This piece joins a stand's leg to its cross member, which slides over it and must butt against the leg all round. Measure from the leg's flat inner face and the member's axis. The member's bore is 56 wide and 66 high, with 2 mm inside corners and a 2 mm wall. An M8 x 16 wing screw comes through its front wall, 40 mm from the leg and on the member's axis, over washers 3.6 thick, and has to clamp the two together. The member rests on this piece with 205 N. If the leg stands on a single castor, it also sees a twist of up to 65 N·m about the axis. Dry rooms. We need 2,000 a year.

A short steel box with one hole does this. I choose 55 x 65 mm with a 4 mm wall, which leaves 1 mm of play in all each way for paint and sliding. Its 8 mm corners stay clear of the bore's. At 80 mm long, it has the screw at its middle.

Tube of this size isn't a stock item, and 2,000 pieces take only 160 m a year, too little to have it rolled. So two channels are folded from 4 mm sheet, with a 4 mm inside radius, and butt-welded along the middle of the top and bottom walls. The seams are ground flush outside, where the member slides.

The member must butt on the leg, so there can be no weld outside. The 47 x 57 bore lets the torch in through the open end.

The screw needs a thread, so the front wall gets a 10.5 mm hole for the pilot of an M8 weld nut inside. Past washers and both walls, 6.4 mm of screw is left for the nut. The member lies on the spigot's top, which puts the spigot's middle 0.5 mm above the screw, so the hole sits 0.5 below centre.

The twist gives 65,000 / (2 x 51 x 61 x 4) = 2.6 MPa. Strength doesn't decide the size.

The model, in CadQuery:

```python
"""Spigot. The origin is its own middle, with x along the member, -y to the front and z up.
Once clamped, the member's axis lies at y = 0.5, z = -0.5. The leg's face is at x = 40 or x = -40, as the piece serves either leg."""

import cadquery as cq

WELD_NUTS = {6: (11, 5, 8), 8: (14, 6.5, 10.5), 10: (17, 8, 12.5)}  # DIN 929: across flats, height, pilot hole
TUBE_WALL = 2
CROSS_H = 70
SPIGOT_L, SPIGOT_D, SPIGOT_H, SPIGOT_WALL, SPIGOT_R = 80, 55, 65, 4, 8
SPIGOT_PLAY = (CROSS_H - SPIGOT_H) / 2 - TUBE_WALL  # a side; the cross member lies on the spigots, and is clamped to their fronts


def box_section(length, w, h, wall, r):
    outer = cq.Workplane("XY").box(length, w, h).edges("|X").fillet(r)
    inner = cq.Workplane("XY").box(length, w - 2 * wall, h - 2 * wall).edges("|X").fillet(r - wall)
    return outer.cut(inner)


spigot = (
    box_section(SPIGOT_L, SPIGOT_D, SPIGOT_H, SPIGOT_WALL, SPIGOT_R)
    .faces("<Y")
    .workplane(origin=(0, -SPIGOT_D / 2, -SPIGOT_PLAY))
    .hole(WELD_NUTS[8][2], SPIGOT_WALL)
)

result = spigot
```
